A granite chuck holds glass sheets by suction through nine holes. This part closes the holes from below and leads them to one hose. Datum: the stone's flat underside and the middle hole.

- Suction holes: 4 mm, three by three at a pitch of 30.
- The stone has four M4 threads on a square of 96 mm.
- Seal: O-ring 105 x 2 against the stone.
- Hose elbow: G1/8 thread, in the middle, pointing down.
- Vacuum: -0.8 bar.
- Room: an opening 120 mm square with 12 mm corner radii, in the aluminium carrier under the stone. The part must not touch the carrier, or its forces would disturb the stone's three seats.
- Ink with strong solvents may be sucked in.
- 60 a year.

All nine holes must open into one sealed space, and only the stone may carry the part. I mill it from acetal, which doesn't rust and withstands many solvents; contact with the inks is still to be tested.

The plate is 116 mm square, so it stays 2 mm clear of the carrier all round. A round pocket, 96 mm across and 3 mm deep, joins the holes; the outermost reach a radius of 44.4 mm.

The O-ring's groove is 1.6 mm deep, which squeezes the 2 mm cord by a fifth. Its inner wall is 105 mm across and supports the ring, as the outside air pushes it inward. The four screw holes lie outside the ring, so they need no seals.

The plate is 15 mm thick. Under the pocket 12 mm remain, which gives the G1/8 port a long thread. The vacuum's stress there is 1.26 x 0.08 x 48² / 12² = 1.6 MPa, about doubled at the port, which is little for acetal.

CAD program (build123d, mm):

```python
"""Plenum plate. Hangs on the stone alone, so that neither the vacuum nor the O-ring's squeeze loads the stone's seats."""

import math
from dataclasses import dataclass
from functools import cache
from build123d import *

RIGHT = Vector(1, 0, 0)
BACK = Vector(0, 1, 0)
UP, DOWN = Vector(0, 0, 1), Vector(0, 0, -1)
ORIGIN = (0, 0, 0)
CUT = Mode.SUBTRACT
CAP = "ISO4762"
BUTTON = "ISO7380"
SUNK = "ISO10642"
CLEARANCE = {2.5: 2.9, 3: 3.4, 4: 4.5, 5: 5.5, 6: 6.6, 8: 9}
CAP_HEAD = {2.5: (4.5, 2), 3: (5.5, 2.5), 4: (7, 3), 5: (8.5, 4), 6: (10, 5), 8: (13, 6)}  # across, key
BUTTON_HEAD = {3: (5.7, 2), 4: (7.6, 2.5), 5: (9.5, 3)}
GAS_PORT = 9.73
DIE_X = -112  # x of the chuck's middle in the machine
CHUCK_Y = -13
CHUCK_TOP = 357.5
CHUCK_T = 40
CARRIER_T = 15
PLENUM_PLATE = 116
PLENUM_PLATE_R = 10
PLENUM_HOLES = 96
PLENUM_WASHER = (4.3, 9, 0.8)
PLENUM_D, PLENUM_DEEP, CHUCK_RING, CHUCK_CORD = 96, 3, 105, 2
RING_GROOVE, RING_GROOVE_DEEP = (CHUCK_RING / 2, CHUCK_RING / 2 + CHUCK_CORD + 1), 0.8 * CHUCK_CORD
CHUCK_UNDER = CHUCK_TOP - CHUCK_T
CARRIER_UNDER = CHUCK_UNDER - CARRIER_T


def about(middle, size):
    """The two ends of a size that is centred on middle."""
    return middle - size / 2, middle + size / 2


def polar(radius, angle):
    return radius * math.cos(math.radians(angle)), radius * math.sin(math.radians(angle))


def circle_of(diameter, angles=(45, 135, 225, 315)):
    return [polar(diameter / 2, a) for a in angles]


def facing(point, way, across=None):
    """A place whose z axis points along way."""
    return Plane(origin=point, z_dir=way, x_dir=across or (BACK if abs(way.X) > 0.5 else RIGHT)).location


def boss(points, way, diameter, length, mode=Mode.ADD):
    with Locations(*[facing(p, way) for p in points]):
        Cylinder(diameter / 2, length, align=(Align.CENTER, Align.CENTER, Align.MIN), mode=mode)


def bore(points, way, diameter, depth):
    boss(points, way, diameter, depth, CUT)


def outline(*corners):
    """A sketch through corners (u, v), rounded where a radius follows."""
    with BuildSketch(mode=Mode.PRIVATE) as shape:
        Polygon(*[c[:2] for c in corners], align=None)
        for u, v, radius in (c for c in corners if len(c) == 3):
            fillet(shape.vertices().sort_by_distance((u, v, 0))[0], radius)
    return shape.sketch


def window(u, v, radius):
    return outline((u[0], v[0], radius), (u[1], v[0], radius), (u[1], v[1], radius), (u[0], v[1], radius))


def hexagon(flats):
    return outline(*circle_of(flats / math.cos(math.radians(30)), range(0, 360, 60)))


def prism(sketch, axis, span, mode=Mode.ADD):
    """Extrudes a sketch along "X" (drawn in y, z), "Y" (x, z) or "Z" (x, y)."""
    plane, way = {"X": (Plane.YZ, RIGHT), "Y": (Plane.XZ, BACK), "Z": (Plane.XY, UP)}[axis]
    extrude(Pos(way * min(span)) * (plane * sketch), amount=abs(span[1] - span[0]), dir=way, mode=mode)


def turned(*corners, mode=Mode.ADD):
    """Revolves corners (radius, z) about z."""
    revolve(Plane.XZ * outline(*corners), Axis.Z, mode=mode)


@dataclass
class Screws:
    """Like screws that do one job: the way their shanks point, and the seats of their heads in the machine."""
    name: str
    standard: str
    d: float
    length: float
    way: Vector
    seats: list

    def seen_from(self, at):
        """Seats and way in the coordinates of the piece that lies at this place."""
        plane = Plane(at)
        return [plane.to_local_coords(Vector(p)) for p in self.seats], plane.to_local_coords(plane.origin + self.way)

    def copies(self):
        return [facing(p, -self.way) * make_screw(self.standard, self.d, self.length) for p in self.seats]

    @property
    def names(self):
        return [f"{self.name}-{k + 1}" for k in range(len(self.seats))]


def clearance_holes(at, *sets):
    for screws in sets:
        seats, way = screws.seen_from(at)
        bore(seats, way, CLEARANCE[screws.d], screws.length)
        if screws.standard == SUNK:
            with Locations(*[facing(p, way) for p in seats]):
                Cone(1.12 * screws.d, screws.d / 2, 0.62 * screws.d, align=(Align.CENTER, Align.CENTER, Align.MIN), mode=CUT)


AT_CHUCK = Pos(DIE_X, CHUCK_Y, CHUCK_UNDER)
PLENUM_PATTERN = [(x, y) for x in about(0, PLENUM_HOLES) for y in about(0, PLENUM_HOLES)]
PLENUM_SCREWS = Screws("Plenum screw", CAP, 4, 25, UP, [(DIE_X + x, CHUCK_Y + y, CARRIER_UNDER - PLENUM_WASHER[2]) for x, y in PLENUM_PATTERN])


@cache
def make_screw(standard, d, length):
    r, lead = d / 2, min(0.12 * d, 0.6)
    shank = [(0, -length), (r - lead, -length), (r, lead - length)]
    with BuildPart() as screw:
        if standard == CAP:
            (head, key), top = CAP_HEAD[d], d
            turned(*shank, (r, 0), (head / 2, 0), (head / 2, 0.9 * top), (0.45 * head, top), (0, top))
        elif standard == BUTTON:
            (head, key), top = BUTTON_HEAD[d], 0.55 * d
            with BuildSketch(Plane.XZ):
                with BuildLine():
                    Polyline((0.62 * key, top), (0, top), *shank, (r, 0), (head / 2, 0), (head / 2, 0.15 * top))
                    RadiusArc((0.62 * key, top), (head / 2, 0.15 * top), 0.55 * head)
                make_face()
            revolve(axis=Axis.Z)
        elif standard == SUNK:
            key, top = BUTTON_HEAD[d][1], 0
            turned(*shank, (r, -0.62 * d), (1.12 * d, 0), (0, 0))
        else:
            key, top = d / 2, 0
            turned(*shank, (r, 0), (0, 0))
        prism(hexagon(key), "Z", (top - d * (0.55 if standard == CAP else 0.35), top), CUT)
    return screw.part


inner, outer = RING_GROOVE
with BuildPart() as plate:
    prism(window(about(0, PLENUM_PLATE), about(0, PLENUM_PLATE), PLENUM_PLATE_R), "Z", (-CARRIER_T, 0))
    bore([ORIGIN], DOWN, PLENUM_D, PLENUM_DEEP)
    turned((inner, 0), (inner, -RING_GROOVE_DEEP), (outer, -RING_GROOVE_DEEP), (outer, 0), mode=CUT)
    bore([ORIGIN], DOWN, GAS_PORT, CARRIER_T)  # G1/8 port
    clearance_holes(AT_CHUCK, PLENUM_SCREWS)

result = plate.part
```
